- The sweeping surface on the right half of a robot vacuum's main roller. A mirrored sleeve covers the left half.
- Slides over a plastic tube of 16 mm outside diameter, from the roller's middle to its end, 75 mm.
- The roller's axis runs 19.5 mm above hard floor, in a trough of 20.2 mm inside radius. Dirt leaves the trough for the bin by a mouth 56 mm wide, near the roller's middle.
- Turns at 1,200 rpm, clockwise seen from this half's outer end. A jam under this half alone puts up to 0.22 N m on it.
- It must sweep grit without hammering, and let hair be pulled off by hand.
- Must come off the tube when worn.
- Grit, hair, some damp.
- 30,000 a year.

Soft vanes sweep hard floor and carpet alike and hold less hair than bristles, so the sleeve is one piece of TPE.

Four vanes, 1.8 mm thick, reach a radius of 19.75 mm as moulded, and about 19.95 mm once the sleeve is stretched over the tube. That is 0.45 mm past the floor line, so the tips wipe, and 0.25 mm short of the trough.

Each vane twists by 50° over its length. It meets the floor point after point instead of slapping down along 75 mm at once. The twist also stays well under the 90° between vanes, so a straight way out remains in each gap, and four mould jaws can pull away between them.

The twist is -50°, so each vane touches down first at its outer end, and drives grit and hair inward, toward the mouth. At +50° it would touch down first at the roller's middle, and drive them outward, away from the mouth. The left sleeve, as the mirror image, drives inward too.

The bore is 15.5 mm on a 16 mm tube. That 3% stretch grips without glue, and a worn sleeve can be drawn off over the roller's 18 mm end flange. In TPE of 60 Shore A, about 3.6 MPa, it presses on the tube with 0.024 MPa. At a friction of 0.5 that holds about 0.36 N m when new, against 0.22 N m in a jam. The grip slackens with age and damp, so an old, wet sleeve is still to be tried at 0.22 N m. The wall under the vanes is about 2 mm.

The model, in FreeCAD:

```python
"""Right roller sleeve."""

import math
import FreeCAD as App
import Part
from FreeCAD import Vector

ROLLER_D = 39.6
SLEEVE_L = 75
TUBE_D = 16
SLEEVE_BORE = TUBE_D - 0.5  # stretched over the tube
VANES, TWIST = 4, -50  # this hand sweeps the dirt toward the roller's middle
FIRST_VANE = 180 / VANES - TWIST / 2


def sleeve_section():
    r = TUBE_D / 2 + 1.8
    half = 1.8 / 2
    root = math.sqrt(r**2 - half**2)
    tip = ROLLER_D / 2 - 0.1 / 2
    step = 360 / VANES
    edges = []
    for i in range(VANES):
        turn = App.Rotation(Vector(0, 0, 1), FIRST_VANE + i * step)
        to_next = App.Rotation(Vector(0, 0, 1), FIRST_VANE + (i + 1) * step)
        to_middle = App.Rotation(Vector(0, 0, 1), FIRST_VANE + (i + 0.5) * step)
        points = [
            turn.multVec(Vector(x, y, 0))
            for x, y in ((root, -half), (tip, -half), (tip, half), (root, half))
        ]
        for a, b in zip(points, points[1:]):
            edges.append(Part.LineSegment(a, b).toShape())
        middle = to_middle.multVec(Vector(r, 0, 0))
        end = to_next.multVec(Vector(root, -half, 0))
        edges.append(Part.Arc(points[-1], middle, end).toShape())
    return Part.Wire(edges)


spine = Part.Wire(Part.makeLine(Vector(0, 0, 0), Vector(0, 0, SLEEVE_L)))
helix = Part.Wire(Part.makeHelix(360 / abs(TWIST) * SLEEVE_L, SLEEVE_L, 1, 0, TWIST < 0).Edges)

sweep = Part.BRepOffsetAPI.MakePipeShell(spine)
sweep.setAuxiliarySpine(helix, True, 0)
sweep.add(sleeve_section())
sweep.build()
sweep.makeSolid()
sleeve = sweep.shape()

result = sleeve.cut(Part.makeCylinder(SLEEVE_BORE / 2, SLEEVE_L))
Part.show(result)
```
